This upright is the front member of a lift column on a welded steel frame. It stands on a 40 mm wide base rail and carries a head plate whose underside is 836 mm above the rail. Measure from the rail's top and the post's centreline.

A bracket for the lift's guide shaft bears on the front face. Four M6 screws hold it, at 9 mm either side of the centre and at heights of 202.5 and 232.5 mm. When the carriage lands, the bracket brings 550 N down, 52 mm inboard of the centreline. A 32 mm handrail is welded to the front at 598 mm.

The carriage passes 22.5 mm inboard of the centreline. Welding closes both ends, except for an M6 thread that runs through the head plate above the post's centre. The frame is powder-coated in an oven. 240 a year.

Box tube of 40 × 40 × 2 mm matches the rail's width and stays 2.5 mm clear of the carriage. The landing load makes 550 N × 52 mm = 29 N·m. Even through the bolt holes the section modulus is about 3,000 mm³, so the stress is only 10 MPa. S235 is ample and welds without trouble.

The post is sawn square to 836 mm and drilled in a jig. A 2 mm wall would hold just two turns of an M6 thread. The four bolt holes are therefore 12 mm and go through both walls, so that threaded sleeves can be welded in from face to face and the screws can't crush the tube.

With both ends welded and the head plate's thread plugged against powder, trapped air would expand in the oven and could push the plug out. A hole at 690 mm in the front wall lets it out. It is tapped M5, so a screw closes it afterwards.

The model, in FreeCAD:

```python
"""Front post."""

import FreeCAD as App
import Part
from FreeCAD import Vector

POST, TUBE_WALL, TUBE_R = 40, 2, 4
RAIL_Z = 92
RAIL_H = 30
RAIL_TOP = RAIL_Z + RAIL_H
HEAD_Z = 958
POST_L = HEAD_Z - RAIL_TOP
BOLT_SLEEVE_D = 12
POST_SCREW_Z = 812
FOOT_Z = 312
FOOT_H = 55
FOOT_BOLTS = (18, 30)


def grid(size, x=0, y=0):
    """The four corners of a rectangular hole pattern."""
    return [(x + i * size[0] / 2, y + j * size[1] / 2) for i in (-1, 1) for j in (-1, 1)]


def holes(shape, spots, into, d, depth):
    """Drills from points on a face in the direction 'into'."""
    return shape.cut([Part.makeCylinder(d / 2, depth, p, into) for p in spots])


def rounded_bar(w, h, r, length):
    """A bar along z, centred on the axis, with rounded long edges."""
    bar = Part.makeBox(w, h, length, Vector(-w / 2, -h / 2, 0))
    long_edges = [e for e in bar.Edges if abs(e.CenterOfMass.z - length / 2) < 1e-6]
    return bar.makeFillet(r, long_edges)


def box_tube(w, h, wall, r, length):
    outer = rounded_bar(w, h, r, length)
    inner = rounded_bar(w - 2 * wall, h - 2 * wall, r - wall, length)
    return outer.cut(inner)


BEHIND = Vector(0, 1, 0)
FOOT_SPOTS = grid(FOOT_BOLTS, 0, FOOT_Z + FOOT_H / 2)


def make_front_post():
    post = box_tube(POST, POST, TUBE_WALL, TUBE_R, POST_L)
    post = holes(post, [Vector(x, -POST / 2, z - RAIL_TOP) for x, z in FOOT_SPOTS], BEHIND, BOLT_SLEEVE_D, POST)
    post = holes(post, [Vector(0, -POST / 2, POST_SCREW_Z - RAIL_TOP)], BEHIND, 5, TUBE_WALL)
    return post


result = make_front_post()
Part.show(result)
```
